A robot joint has a friction brake right in front of its optical code discs. Brake dust must not reach the discs. Design the barrier between them.

Positions are from the shaft's axis:
- Housing bore: 58 mm.
- Free length between the brake's flat rear face and the spinning disc: 2 mm.
- In the middle, a PTFE ring, 30 mm outside and 1.5 mm long, runs on a hub turning at 3,000 rpm. The barrier must carry this ring, keep it from turning, and press it lightly inward.
- Three hexagonal posts, 3.2 mm across flats, pass at 21 mm radius, at 30°, 150° and 270°.
- Two plugs with rounded ends pass at 21 mm radius, long sides tangential: 13.6 × 3.6 mm at 350° and 5.4 × 2.4 mm at 300°.
- It goes on after posts and plugs. 200 a year.

Everything that passes through is a possible leak, so I want a material that closes round each shape by itself. A flat EPDM sheet does that, and a laser cuts all the openings in one pass.

The sheet is 1.5 mm thick. Bonded to the brake's rear face, it leaves 0.5 mm to the spinning disc. Its outside is 58.2 mm, so it is lightly squeezed in the 58 mm bore.

The middle hole is 29.3 mm and is stretched 0.7 mm over the PTFE ring. That grips the ring against turning and closes it gently on the hub. A tighter hole would add rubbing heat at 3,000 rpm.

The post holes are 2.6 mm round, so the rubber presses on the hexagons' flats as well as their corners. In a 3.2 mm hole only the corners would press, and they would push the rubber off the flats. The plug openings are 0.3 mm smaller than the plugs each way: 13.3 × 3.3 mm and 5.1 × 2.1 mm. At the plugs' own size nothing would press the rubber against them, and an opening cut only 0.1 mm too large would leave a slit for the dust. The sheet stretches enough to slide over all five from behind.

The model, in OpenSCAD:

```openscad
// Dust wall large. Shuts the brake's dust off from the code discs: it is tight in the housing, and round the standoffs, both plugs and the dust seal.

$fn = 192;
eps = 0.01;

CASE_WALL = 2;
POST_ANGLES = [30, 150, 270];
DUST_WALL = 1.5;
DUST_SEAL = 1.5;
DUST_STRETCH = 0.7;  // the wall is stretched over the seal by so much on the diameter
PLUG_SQUEEZE = 0.3;  // the plugs' openings are so much smaller than the plugs, each way

// Rows of crimped pins: angle, poles, pitch, width
BRAKE_PLUG = [300, 2, 3, 2.4];
MOTOR_PLUG = [350, 3, 5, 3.6];

shaft_d = 25;
post_r = 21;
plug_r = 21;
stator_d = 57;

hub_d = shaft_d + 2;  // of the motor's code disc: the dust seal runs on it
case_r = stator_d / 2 + CASE_WALL;
room_r = case_r - 1.5;

// Its row of pins lies along y.
module plug_place(plug) {
    rotate(plug[0]) translate([plug_r, 0]) children();
}

module plug_outline(plug, play = 0) {
    poles = plug[1];
    pitch = plug[2];
    width = plug[3];
    r = width / 2 + play - 0.1;
    w = width + 2 * play;
    offset(r = r)
        square([w - 2 * r, (poles - 1) * pitch + w - 2 * r], center = true);
}

linear_extrude(DUST_WALL)
    difference() {
        circle(room_r + 0.1);
        circle(hub_d / 2 + DUST_SEAL - DUST_STRETCH / 2);
        for (angle = POST_ANGLES)
            rotate(angle) translate([post_r, 0])
                circle(1.3);  // the hexagons are 3.2 across flats
        for (plug = [MOTOR_PLUG, BRAKE_PLUG])
            plug_place(plug) plug_outline(plug, -PLUG_SQUEEZE / 2);
    }
```
